- Datum: the swivel axis, at the top of the deck that turns below this part.
- It joins two upright side plates to the pivot from which a rail robot's body hangs.
- Pivot: face at 1 mm height, 16 mm pilot, four M5 threads on a 29 mm circle. Round it a fixed rim, 47 to 51.7 mm across, stands 2 mm above the deck.
- Side plates: 88 × 16 mm feet standing at 6 mm height, inner faces 80 mm from the axis; fixing points at ±11 and ±38 mm along the rail, 86 mm out.
- Spring rods, 6 mm, at ±26.5 and ±88 mm; their ends sink from 6 to 1 mm height.
- A sprung carrier overhead needs a landing at 11 mm.
- A belt needs the near left corner kept below 6 mm, beyond 26 mm left and 36 mm out. A 2 mm lead crosses at 74 mm on the near side.
- A 6 mm swivel stop points down, 56 mm out on the far side.
- Each plate bends its seat by 34 N m, up to a tenth more on slopes.
- 200 a year, for damp interiors.

Everything here is a height above one deck, so I mill it from flat bar: a slab 88 × 192 × 10 mm with its underside at 1 mm. The top at 11 mm is the carrier's landing.

Ledges 5 mm thick take the plates' feet, and the steps beside them locate the inner faces. The ledges are the weak place. Across the row of holes about 47 mm of width is left, so 34,000 / (47 × 5² / 6) = 174 MPa. With the tenth more on slopes, S355 has a factor of 1.9; mild steel would leave 1.2.

Underneath, a groove 45 to 54 mm across and 2 mm deep clears the fixed rim and makes a labyrinth with it. The pivot's pilot hole and countersunk screws lie inside it. The near left corner is milled to ledge height for the belt, and a 6 × 3 mm groove lets the lead cross under the carrier. The rods' holes go right through, so their ends can sink. Blackening keeps the fits, but in damp rooms it holds off rust only while it is oiled, so the base is oiled after blackening and again at service.

CAD program (build123d, mm):

```python
"""Bogie base."""

import functools
import math
from build123d import *

Z = Vector(0, 0, 1)
UP, DOWN = (Align.CENTER, Align.CENTER, Align.MIN), (Align.CENTER, Align.CENTER, Align.MAX)
BOTH = (-1, 1)
CLEAR = {3: 3.4, 4: 4.5, 5: 5.5, 6: 6.6, 8: 9}  # ISO 273, medium
SINK = 2.24  # ISO 10642 head, in diameters
LEAD_IN = 0.5
BASE_W, BASE_T, BASE_GAP, LEDGE_T = 88, 10, 1, 5
LEAD_GROOVE_Y, LEAD_GROOVE = -74, (6, 3)  # for the tag reader's lead
BELT_RELIEF = (-26, -36)  # the ledge runs in under the belt's lower run, left of this x and before this y
LEDGE_TOP, BASE_TOP = BASE_GAP + LEDGE_T, BASE_GAP + BASE_T
PLATE_Y, PLATE_T = 80, 16
PLATE_OUT, ROD_Y = PLATE_Y + PLATE_T, PLATE_Y + PLATE_T / 2
FOOT_SCREW_X, FOOT_SCREW_Y = 38, 86
LEG_SCREW_X, LEG_SCREW_Y = 11, 86
ROD_X = 26.5
ROD_D = 6
PIVOT_PILOT = 16
PIVOT_CIRCLE = 29
RIM_GROOVE = (45, 54, 2)
STOP_PIN_D, STOP_PIN_R = 6, 56  # the stop screw's shank


def at(point, way=Z, x=None):
    """A place whose z points along way."""
    return Plane(origin=point, x_dir=x, z_dir=way).location


def ring_of(d, count=4, start=45, centre=(0, 0)):
    return [(centre[0] + d / 2 * math.cos(a), centre[1] + d / 2 * math.sin(a)) for a in (math.radians(start + k * 360 / count) for k in range(count))]


def level(points, z):
    return [(x, y, z) for x, y in points]


def block(x, y, z, mode=Mode.ADD):
    with Locations((sum(x) / 2, sum(y) / 2, sum(z) / 2)):
        Box(abs(x[1] - x[0]), abs(y[1] - y[0]), abs(z[1] - z[0]), mode=mode)


def disc(d, z0, z1, mode=Mode.ADD, where=((0, 0),)):
    with Locations(*level(where, min(z0, z1))):
        Cylinder(d / 2, abs(z1 - z0), align=UP, mode=mode)


def slab(w, h, r, z0, z1, mode=Mode.ADD, centre=(0, 0)):
    with BuildSketch(Plane.XY.offset(z0)) as outline:
        with Locations(centre):
            RectangleRounded(w, h, r)
    extrude(outline.sketch, z1 - z0, mode=mode)


def drilled(points, out, d, depth, lead_in=0.0):
    """Holes that open toward out."""
    with Locations(*[at(p, out) for p in points]):
        Cylinder(d / 2, depth, align=DOWN, mode=Mode.SUBTRACT)
        if lead_in:
            Cone(d / 2, d / 2 + lead_in, lead_in, align=DOWN, mode=Mode.SUBTRACT)


def sunk(points, out, m, depth):
    """Clearance holes for ISO 10642 heads."""
    drilled(points, out, CLEAR[m], depth, (SINK * m - CLEAR[m]) / 2)


@functools.cache
def sleeve(bore, outside, length):
    with BuildPart() as part:
        disc(outside, 0, length)
        disc(bore, 0, length, Mode.SUBTRACT)
    return part.part


with BuildPart() as part:
    slab(BASE_W, 2 * PLATE_OUT, 2, BASE_GAP, BASE_TOP)
    for j in BOTH:
        block((-BASE_W, BASE_W), (j * PLATE_Y, j * PLATE_OUT), (LEDGE_TOP, BASE_TOP), Mode.SUBTRACT)
    block((-BASE_W, BASE_W), [LEAD_GROOVE_Y + j * LEAD_GROOVE[0] / 2 for j in BOTH], (BASE_TOP - LEAD_GROOVE[1], BASE_TOP), Mode.SUBTRACT)
    slab(BASE_W + 2 * BELT_RELIEF[0], 2 * (PLATE_OUT + BELT_RELIEF[1]), 6, LEDGE_TOP, BASE_TOP, Mode.SUBTRACT, (-BASE_W / 2, -PLATE_OUT))
    drilled([(i * ROD_X, j * ROD_Y, LEDGE_TOP) for i in BOTH for j in BOTH], Z, CLEAR[ROD_D], LEDGE_T)
    drilled([(i * FOOT_SCREW_X, j * FOOT_SCREW_Y, LEDGE_TOP) for i in BOTH for j in BOTH], Z, 4, LEDGE_T)
    sunk([(i * LEG_SCREW_X, j * LEG_SCREW_Y, BASE_GAP) for i in BOTH for j in BOTH], -Z, 5, LEDGE_T)
    drilled([(0, 0, BASE_GAP)], -Z, PIVOT_PILOT, BASE_T, LEAD_IN)
    add(Pos(0, 0, BASE_GAP) * sleeve(*RIM_GROOVE), mode=Mode.SUBTRACT)
    sunk(level(ring_of(PIVOT_CIRCLE), BASE_TOP), Z, 5, BASE_T)
    drilled([(0, STOP_PIN_R, BASE_TOP)], Z, STOP_PIN_D, BASE_T)

result = part.part
```
